Right half of a toy monkey's head. A child closes the two halves by hand round a lug on the body's front, and they must hold by friction and come apart again. Datum: the lug's centre on the body's front face; x forward, y up, depth right from the seam.

- Lug: neck 4.7 mm high and 10 mm wide over both halves, then a plate 8 × 13 mm whose back is 1.9 mm off the body.
- Left half: same outside, mirrored. Its seam has a lip 0.6 mm wide and 0.6 mm high along the inner edge of a 1.5 mm wall. Its sockets are 3.0 mm in diameter (+0.03/-0.06) and straight for 2.8 mm, at (5.8, 16.7), (16.3, 8.8) and (7.4, -0.6).
- A crank turns beside the head from depth 17.

The head should show a skull, a raised face and ears. It carries no load but the child's grip. Yearly need: 100,000.

This half is a thin ABS shell with 1.5 mm walls, injection moulded and drawn square to the seam. Skull, face and ear step out to 9.6, 10.4 and 12.5 mm, so the ear clears the crank by more than 4 mm.

Friction has to hold the halves in spite of moulding scatter. Each pin is therefore 2.9 mm in diameter, loose in its 3.0 mm socket, with two ribs 0.3 mm wide that measure 3.1 mm across. At the limits the ribs are 0.04 to 0.22 mm tight. They flatten in a tight socket, where a full round pin would jam.

A rebate 0.7 mm deep takes the other half's lip and lines up the outside.

The back wall stands 0.15 mm off the body. Its notch fits half the lug's neck with 0.1 mm of play. The 1.5 mm wall then lies between body and plate, with 0.25 mm to spare, so the closed head cannot pull off.

The part in FreeCAD (millimetres):

```python
"""Right head.

Drawn from the crankshaft's axis at the seam: x toward the tail, y up, z to the left, so this half lies toward -z.
The brief's datum, the lug's centre on the body's front face, is at (-17.2, -5.4, 0), and its forward is -x.
"""

import math
import FreeCAD as App
import Part
from FreeCAD import Vector

WALL = 1.5
DRAFT = 1  # degrees, on faces that show
FINE_DRAFT = 0.6  # degrees, on ribs, bores and fits
PLAY = 0.1  # a side, between mouldings
CRUSH, CRUSH_RIB = 0.1, 0.3  # over the two narrow ribs of a pin, which spring its socket oval and flatten in a tight one
LIP_W = 0.6
BODY_FRONT = -17.2
LUG_Y = -5.4
LUG_NECK = (4.7, 10)
HEAD_BACK = BODY_FRONT - 0.15
SKULL = [(-29, 0, 11.1), (-16, -4.1, 7), (-16, 6.9, 7, 17.5)]
MASK, MASK_ENDS = (-24.3, 0.4, 16.4), [(-42.3, 7), (-25, -8.7), (-21.5, -8), (-31, 18)]
EAR = [(-21.7, 15.4, 4.2, -22), (-24, -3.5, 6.5)]
SKULL_HALF, MASK_HALF, EAR_HALF, SKULL_EDGE, MASK_EDGE, EAR_EDGE = 9.6, 10.4, 12.5, 6.5, 5, 2
HEAD_PINS = [(-23, 11.3, 3), (-33.5, 3.4, 3), (-24.6, -6, 3)]
PIN_DEPTH, FIGURE_LIP = 2.8, 0.6  # how far a pin stands in its socket, and the lip in its rebate

UP = Vector(0, 0, 1)


def left(v):
    return Vector(-v.y, v.x, 0)


def arc(centre, start, end, hollow=False):
    """An arc from start to end, anticlockwise, or clockwise if hollow."""
    a, b = start - centre, end - centre
    turn = (math.atan2(b.y, b.x) - math.atan2(a.y, a.x)) % (2 * math.pi)
    if hollow:
        turn -= 2 * math.pi
    middle = centre + App.Rotation(UP, math.degrees(turn / 2)).multVec(a)
    return Part.Arc(start, middle, end).toShape()


def belt(circles, by=0, z=0):
    """A smooth outline anticlockwise round circles (x, y, radius, span), drawn by inside them.

    A tangent leads to the next circle, or an arc of radius span, hollow if negative.
    """
    circles = [(Vector(x, y, z), r - by, span[0] - by if span else None) for x, y, r, *span in circles]
    normals, centres = [], []
    for (a, ra, span), (b, rb, _) in zip(circles, circles[1:] + circles[:1]):
        gap, way = (b - a).Length, (b - a).normalize()
        centre = None
        if span:
            along = ((span - ra) ** 2 - (span - rb) ** 2 + gap**2) / (2 * gap)
            centre = a + way * along + left(way) * math.copysign(math.sqrt((span - ra) ** 2 - along**2), span)
            normals.append(((a - centre) * (1 / (span - ra)), (b - centre) * (1 / (span - rb))))
        else:
            lean = (ra - rb) / gap
            normals.append((way * lean - left(way) * math.sqrt(1 - lean**2),) * 2)
        centres.append(centre)
    edges = []
    for k, (a, ra, span) in enumerate(circles):
        (b, rb, _), arrive, (leave, meet) = circles[(k + 1) % len(circles)], normals[k - 1][1], normals[k]
        edges.append(arc(a, a + arrive * ra, a + leave * ra))
        if span:
            edges.append(arc(centres[k], a + leave * ra, b + meet * rb, span < 0))
        else:
            edges.append(Part.makeLine(a + leave * ra, b + meet * rb))
    return Part.Wire(edges)


def prism(circles, by, height):
    """The belt raised from the seam to height, narrowing by the draft."""
    lean = height * math.tan(math.radians(DRAFT))
    return Part.makeLoft([belt(circles, by), belt(circles, by + lean, height)], True, True)


def trim(solid, start, end, by=0):
    """What of the solid lies left of the line from start to end, by inside it and narrowing by the draft."""
    start, end = Vector(*start, 0), Vector(*end, 0)
    way = (end - start).normalize()
    inward = left(way)
    foot = start + inward * by - way * 100
    top = foot + inward * (EAR_HALF * math.tan(math.radians(DRAFT))) + UP * EAR_HALF
    far = foot + inward * 100
    side = Part.Face(Part.makePolygon([foot, far, far + UP * EAR_HALF, top, foot]))
    return solid.common(side.extrude(way * 200))


def round_top(solid, height, edge):
    return solid.makeFillet(edge, [e for e in solid.Edges if e.CenterOfMass.z > height - 0.001])


def head_skin(by=0):
    """Half the head as one solid: skull, face mask and ear; or what lies that far inside its skin."""
    high = SKULL_HALF - by
    skull = round_top(prism(SKULL, by, high), high, SKULL_EDGE - by)
    skull = trim(skull, (HEAD_BACK, -20), (HEAD_BACK, 30), by)

    high, radius = MASK_HALF - by, MASK[2] - by
    mask = Part.makeCone(radius, radius - high * math.tan(math.radians(DRAFT)), high, Vector(MASK[0], MASK[1], 0))
    mask = round_top(mask, high, MASK_EDGE - by)
    for start, end in zip(MASK_ENDS, MASK_ENDS[1:] + MASK_ENDS[:1]):
        mask = trim(mask, start, end, by)

    high = EAR_HALF - by
    ear = round_top(prism(EAR, by, high), high, EAR_EDGE - by)
    return skull.fuse(mask).removeSplitter().fuse(ear).removeSplitter()


def seam_of(skin):
    return min(skin.Faces, key=lambda f: f.CenterOfMass.z)


def lug_notch(wall):
    """Half of the lug's neck with play, cut 2 each way from the wall."""
    high, wide = LUG_NECK[0] / 2 + PLAY, LUG_NECK[1] / 2 + PLAY
    x = wall - 2
    points = [
        Vector(x, LUG_Y - high, 0),
        Vector(x, LUG_Y - high + 0.1, wide),
        Vector(x, LUG_Y + high - 0.1, wide),
        Vector(x, LUG_Y + high, 0),
    ]
    notch = Part.Face(Part.makePolygon(points + points[:1])).extrude(Vector(4, 0, 0))
    corners = [e for e in notch.Edges if abs(e.CenterOfMass.x - wall) < 0.001 and e.CenterOfMass.z > wide - 0.001]
    return notch.makeFillet(high - 0.3, corners)


half = head_skin().cut(head_skin(WALL))

core = head_skin(WALL / 2)
for x, y, d in HEAD_PINS:
    radius = (d + PLAY) / 2
    post = Part.makeCone(radius, radius + 15 * math.tan(math.radians(FINE_DRAFT)), 15, Vector(x, y, 0))
    half = half.fuse(post.common(core)).removeSplitter()

rebate = Vector(0, 0, FIGURE_LIP + PLAY)
outer = seam_of(head_skin(WALL - LIP_W - PLAY / 2)).extrude(rebate)
inner = seam_of(head_skin(WALL + PLAY)).extrude(rebate)
half = half.cut(outer.cut(inner))

for x, y, d in HEAD_PINS:
    foot = Vector(x, y, -PIN_DEPTH)
    pin = Part.makeCylinder((d + CRUSH) / 2, PIN_DEPTH, foot)
    pin = pin.makeFillet(0.4, [e for e in pin.Edges if e.CenterOfMass.z < -PIN_DEPTH + 0.001])
    ribbed = Part.makeCylinder((d - PLAY) / 2, PIN_DEPTH, foot)
    ribbed = ribbed.fuse(Part.makeBox(2 * d, CRUSH_RIB, PIN_DEPTH, foot - Vector(d, CRUSH_RIB / 2, 0)))
    half = half.fuse(pin.common(ribbed))

half = half.cut(lug_notch(HEAD_BACK)).removeSplitter()

result = half.mirror(Vector(0, 0, 0), UP)
Part.show(result)
```
